Four swivel castors carry a 215 kg loaded robot. This part joins one castor to the chassis.

Requirements, with the castor's swivel axis as datum:
- The castor's top plate is 90 x 70 mm and 5 mm thick, with four 9 mm holes at 70 x 50 mm. Its long side lies across the robot, and its top lies 110 mm above the ground.
- The chassis is a 4 mm steel tray whose underside lies 122 mm above the ground.
- At the rear castors the tray's corner is rounded at 80 mm, about a point 11.5 mm inboard and 16.5 mm forward of the axis. Nothing may show beyond it.
- A worn castor is changed from below; the tray's upper side is covered by equipment.
- Load: 1,100 N upward, up to 28 mm off the axis, when the robot rocks on two castors.
- 240 a year are needed.

Four millimetres of tray is too thin to hold M8 threads, and nobody can reach a nut above it. The part is therefore a threaded steel pad, welded under the tray.

It fills the 12 mm between castor and tray. A 16 mm screw passes the castor's 5 mm plate and has 11 mm of thread, 1.4 diameters, without touching the tray.

The pad is 100 x 80 mm, 5 mm larger than the castor's plate on every side. That spreads the load on the thin tray and leaves 11 mm of metal outside the holes. Its corners are rounded at 15 mm: a square corner would lie 83.5 mm from the centre of the tray's 80 mm corner and stick out, while the rounded one stays 2.7 mm inside.

S235 plate welds well to the tray. The laser cuts the outline, and the four holes are then drilled and tapped.

CAD program (CadQuery, mm):

```python
"""Castor pad. z is the castor's swivel axis, and x runs across the robot; the underside, which meets the castor, lies on z = 0, 110 mm above the ground."""

import cadquery as cq

CASTOR_HOLES = (70, 50)
PAD_T = 12

result = (
    cq.Workplane("XY")
    .rect(100, 80)
    .extrude(PAD_T)
    .edges("|Z")
    .fillet(15)
    .faces(">Z")
    .workplane(origin=(0, 0, PAD_T))
    .rarray(*CASTOR_HOLES, 2, 2)
    .hole(8)
)
```
